In this lift's cylinders the hollow rod stands still and the barrel rises. The part wanted closes the rod's lower end, stands on the base plate and lets the oil in.

Heights are from the base plate's top.
- The base has a 21 mm hole through its 20 mm thickness, on the cylinder's axis.
- The rod, 39.9 mm outside and 30 mm inside, begins at 48 mm. Its outside is a running face for the barrel's gland and wiper.
- The barrel's gland, bored 40 mm, is slid on over this part once it is joined to the rod, and comes down to 55 mm.
- Oil comes from the side through a hose-burst valve with an R1/4 male thread and a 19 mm hexagon, which must clear the base.
- Pressure up to 19 MPa; thrust up to 37 kN, downwards.
- The joint with the rod must never leak.

2,000 a year.

The foot is a 38 mm round in S355, turned from a sawn blank. A 20 mm toe, 10 mm long, drops into the base's hole and keeps the cylinder in place; the load itself holds it down.

The joint with the rod is welded, since a weld can't work loose. The gland has to slide on over this joint, and a bead on the rod's outside would stop it, so the foot is necked to 32 mm over its top 14 mm. The fillet lies in that neck, under the rod's end and inside its running diameter. A 29.7 mm spigot, 12 mm long, centres the rod. The neck bears 37 kN / 754 mm² = 49 MPa. The weld is the weakest section. Oil in the rod's bore presses 19 MPa × 707 mm² = 13 kN straight on the foot, so the rod brings the other 24 kN. A fillet with 3.5 mm legs stays inside the running diameter and has a 2.5 mm throat, 249 mm² round the neck: 24 kN / 249 mm² = 96 MPa if it bears all of that, where a fillet on S355 may bear about 240 MPa.

The R1/4 port is drilled and tapped in a jig, 20 mm above the base. The valve's hexagon is 11 mm from centre to corner, so it turns 9 mm clear. The port meets an 8 mm bore that leads up through the spigot into the rod.

The part in CadQuery (millimetres):

```python
"""Rod foot."""

import cadquery as cq

BASE_T = 20
ROD_BORE = 30
SPIGOT_L = 12
WELD_NECK, NECK_H = 32, 14  # the foot is necked, so that its fillet weld lies inside the rod's running diameter
FOOT_D = 38
FOOT_H = 48
FOOT_TOE = (20, 10)
PORT_Z = 40
OIL_WAY = 8
R_QUARTER = (13.157, 1.337)
R_QUARTER_PORT = (11.8, 19, (*R_QUARTER, 14))  # core hole, its depth, thread


def turned(outline):
    """A round piece from its (diameter, z) corners."""
    return (
        cq.Workplane("XZ")
        .polyline([(d / 2, z) for d, z in outline])
        .close()
        .revolve(360, (0, 0, 0), (0, 1, 0))
    )


(toe, deep), spigot, top, port = FOOT_TOE, ROD_BORE - 0.3, FOOT_H + SPIGOT_L, PORT_Z - BASE_T
foot = turned([
    (0, -deep), (toe - 2, -deep), (toe, 1 - deep), (toe, 0),
    (FOOT_D, 0), (FOOT_D, FOOT_H - NECK_H - 3), (WELD_NECK, FOOT_H - NECK_H), (WELD_NECK, FOOT_H),
    (spigot, FOOT_H), (spigot, top - 1), (spigot - 2, top),
    (OIL_WAY, top), (OIL_WAY, port - 5), (0, port - 5),
])
side = cq.Workplane("XZ", origin=(0, FOOT_D / 2, port))
for d, depth in (R_QUARTER_PORT[:2], R_QUARTER_PORT[2][::2]):
    foot = foot.cut(side.circle(d / 2).extrude(depth))

result = foot
```
